One plate has to hold three windows on the front of a camera drum and shield the middle one. Distances are forward of the swivel axis; z is up from the lens's axis.

The drum's nose is flat at 16.5 mm and 17 mm wide, less 1.1 x 0.6 mm bevels, with M2.5 threads at y ±6, z 7.35 and −9.65. Centred on y 0, z 0 it holds a flush 15 mm glass; the lens needs a clear 12 mm. On each side stands a plastic window with ledges at 13 mm, above z 5.65 and below z −7.95, outside a curve of 18.5 mm radius. Between the ledges, lamps and a laser in the drum shine out through the window, and their way must stay open.

The drum turns in a room of 22.3 mm radius and is 22.3 mm high, from z −12.3. O-rings and 0.5 bar of gas push the windows forward; water pushes them back. Grit scrapes it. 300 a year.

Grit and sewage reach the plate, so it is stainless 316, milled from solid. Four screws then release all three windows.

The face is 1.8 mm thick. A countersunk M2.5 head takes 1.05 mm of that and leaves 0.75 under it, and the glass lies 1.8 mm behind anything that scrapes. The 12 mm eye is chamfered to 14 so that its rim stays out of a wide view.

At each corner a curved leg, about 4 mm high and 1.4 thick, reaches back to the window's ledge at 13 mm. The legs resist only the O-ring and the gas, since water seats the windows by itself. Where they meet the face, a 4.2 mm inner radius stiffens them and suits a cutter.

Between the legs the sides are cut away over 14.2 mm of height, so lamps and laser shine past the steel. The outside keeps to a 20 mm radius, which clears the room by 2.3 mm.

The model, in CadQuery:

```python
"""Front plate."""

from math import hypot, sqrt
import cadquery as cq

CLEAR = {1.6: 1.8, 2: 2.2, 2.5: 2.7, 3: 3.2}
SUNK_HEAD = {1.6: 3, 2: 4.5, 2.5: 4.7}
DRUM_R = 20
DRUM_BOTTOM = -12.3
DRUM_TOP = 10
DRUM_MID = (DRUM_TOP + DRUM_BOTTOM) / 2
FRONT_TOP = DRUM_TOP - 0.05
BODY_R = 30
FACE_X, NOSE_X, NOSE_Y, WEB_Y, LEG_X, LEG_GAP = 18.3, 16.5, 8.5, 8.3, 13, 14.2
LEG_R = hypot(NOSE_X, NOSE_Y)
EYE_D, EYE_CHAMFER_D = 12, 14
FACE_SCREWS = [(y, DRUM_MID + z) for y in (6, -6) for z in (8.5, -8.5)]

face_y = sqrt(DRUM_R**2 - FACE_X**2)
leg_outer_y = sqrt(DRUM_R**2 - LEG_X**2)
leg_inner_y = sqrt(LEG_R**2 - LEG_X**2)

plate = (
    cq.Workplane("XY", origin=(0, 0, DRUM_BOTTOM))
    .moveTo(LEG_X, -leg_outer_y)
    .radiusArc((FACE_X, -face_y), -DRUM_R)
    .lineTo(FACE_X, face_y)
    .radiusArc((LEG_X, leg_outer_y), -DRUM_R)
    .lineTo(LEG_X, leg_inner_y)
    .radiusArc((NOSE_X, NOSE_Y), LEG_R)
    .lineTo(NOSE_X, -NOSE_Y)
    .radiusArc((LEG_X, -leg_inner_y), LEG_R)
    .close()
    .extrude(FRONT_TOP - DRUM_BOTTOM)
)
plate = plate.edges("|Z").filter(lambda e: abs(e.Center().x - NOSE_X) < 0.01).fillet(4.2)
plate = (
    plate.edges("|Z")
    .filter(lambda e: abs(e.Center().x - LEG_X) < 0.01 and hypot(e.Center().x, e.Center().y) < LEG_R + 0.1)
    .fillet(1.2)
)

plate_notch = (
    cq.Workplane("XY")
    .box(FACE_X + 1, BODY_R - WEB_Y, LEG_GAP, centered=(False, False, True))
    .edges("|X and <Y")
    .fillet(0.8)
    .translate((0, WEB_Y, DRUM_MID))
)
plate = plate.cut(plate_notch).cut(plate_notch.mirror("XZ"))

face = cq.Workplane("YZ", origin=(FACE_X, 0, 0))
plate = plate.copyWorkplane(face).pushPoints([(0, 0)]).cskHole(EYE_D, EYE_CHAMFER_D, 90)
plate = plate.copyWorkplane(face).pushPoints(FACE_SCREWS).cskHole(CLEAR[2.5], SUNK_HEAD[2.5] + 0.1, 90)

result = plate
```
